This part closes the bottom and back of a field robot's welded hull and carries the rear of the electronics case. Thirty a year; mud and condensation. Measure x forward from the hull's rear face, y from its centre, z up from its underside.

- Side plates: inner faces at y ±104. Front sheet: rear face at x 274.
- Battery: 195 long, 130 wide, 6.4 kg, centred at x 137. It drops out downward on a 206 x 204 hatch, with a clamp bar 162 long across it. The hatch's M5 screws sit at x 67 and 207, y ±93. Allow 190 N over bumps.
- Case: rests at z 222, with M4 screws at x 18, y ±72.
- Line sensor underneath: M4 at x 256, y ±37; its lead needs a 20 mm grommet hole at x 256, y 80.
- A 25 mm axle crosses at x 22, z 42.
- Two 22 mm tubes are welded to the back at y ±93, z 17.

Nuts can't be held from inside once the hull is closed.

Floor, rear wall and case seat follow one another round the hull, so one sheet bent twice makes all three and saves two weld seams. It is 2 mm mild steel, laser-cut, 208 wide to fit between the sides, and coated after welding.

The battery settles the opening: 199 x 166, which leaves 2 mm at each end of the battery and 2 mm at each end of the clamp bar. A strip 21 wide remains on either side for the hatch's screws; each takes 190 / 4 = 48 N.

The top flange is 30 deep and puts the case's screws at 18, clear of the bend. The rear wall is 2 thick, so the axle passes 7.5 in front of it.

All screw holes are sized for clinch nuts, pressed in while the sheet is still open. A 10 mm drain lies opposite the grommet hole.

CAD program (CadQuery, mm):

```python
"""Hull floor. Floor, rear wall and the case's rear seat.

The origin is the robot's: the hull's rear face lies at x = -430, its underside at z = 118.
"""

import cadquery as cq

SIDES = (-1, 1)
CLINCH_HOLE = {3: 4.2, 4: 5.4, 5: 6.4}
HULL_T, HULL_X, HULL_Y, HULL_Z, HULL_FLANGE = 2, (-430, -154), 106, (118, 340), (30, 58)
BATTERY_X = -293
HATCH_OPENING = (199, 166)
HATCH_SCREWS = [(BATTERY_X + a * 70, b * 93) for a in SIDES for b in SIDES]
HULL_FLOOR = HULL_Z[0] + HULL_T
CASE_SCREWS = [(x, s * 72) for x in (-412, -202) for s in SIDES]
GROMMET_HOLE = 20
LINE_SENSOR_X = -174
LINE_SENSOR_HOLES = [(0, -37), (0, 37)]
LINE_SENSOR_WAY = (LINE_SENSOR_X, 80)
LINE_SENSOR_SCREWS = [(LINE_SENSOR_X + x, y) for x, y in LINE_SENSOR_HOLES]


def drill(places, z, d, depth):
    """Holes that go down from each place at height z."""
    return cq.Workplane("XY", origin=(0, 0, z)).pushPoints(places).circle(d / 2).extrude(-depth)


y = HULL_Y - HULL_T
r = HULL_T  # inner bend radius
R = r + HULL_T  # outer bend radius
front, rear = HULL_X[1] - HULL_T, HULL_X[0]
bottom, top = HULL_Z

floor = (
    cq.Workplane("XZ")
    .moveTo(front, bottom)
    .lineTo(rear + R, bottom)
    .tangentArcPoint((-R, R))
    .lineTo(rear, top - R)
    .tangentArcPoint((R, R))
    .lineTo(rear + HULL_FLANGE[0], top)
    .lineTo(rear + HULL_FLANGE[0], top - HULL_T)
    .lineTo(rear + R, top - HULL_T)
    .tangentArcPoint((-r, -r))
    .lineTo(rear + HULL_T, bottom + R)
    .tangentArcPoint((r, -r))
    .lineTo(front, HULL_FLOOR)
    .close()
    .extrude(y, both=True)
)
hatch = (
    cq.Workplane("XY", origin=(BATTERY_X, 0, HULL_Z[0]))
    .rect(*HATCH_OPENING)
    .extrude(HULL_T)
    .edges("|Z")
    .fillet(4)
)
floor = (
    floor.cut(drill(CASE_SCREWS[:2], HULL_Z[1], CLINCH_HOLE[4], HULL_T))
    .cut(hatch)
    .cut(drill(HATCH_SCREWS, HULL_FLOOR, CLINCH_HOLE[5], HULL_T))
    .cut(drill(LINE_SENSOR_SCREWS, HULL_FLOOR, CLINCH_HOLE[4], HULL_T))
    .cut(drill([LINE_SENSOR_WAY], HULL_FLOOR, GROMMET_HOLE, HULL_T))
    .cut(drill([(LINE_SENSOR_X, -LINE_SENSOR_WAY[1])], HULL_FLOOR, 10, HULL_T))  # drain
)

result = floor
```
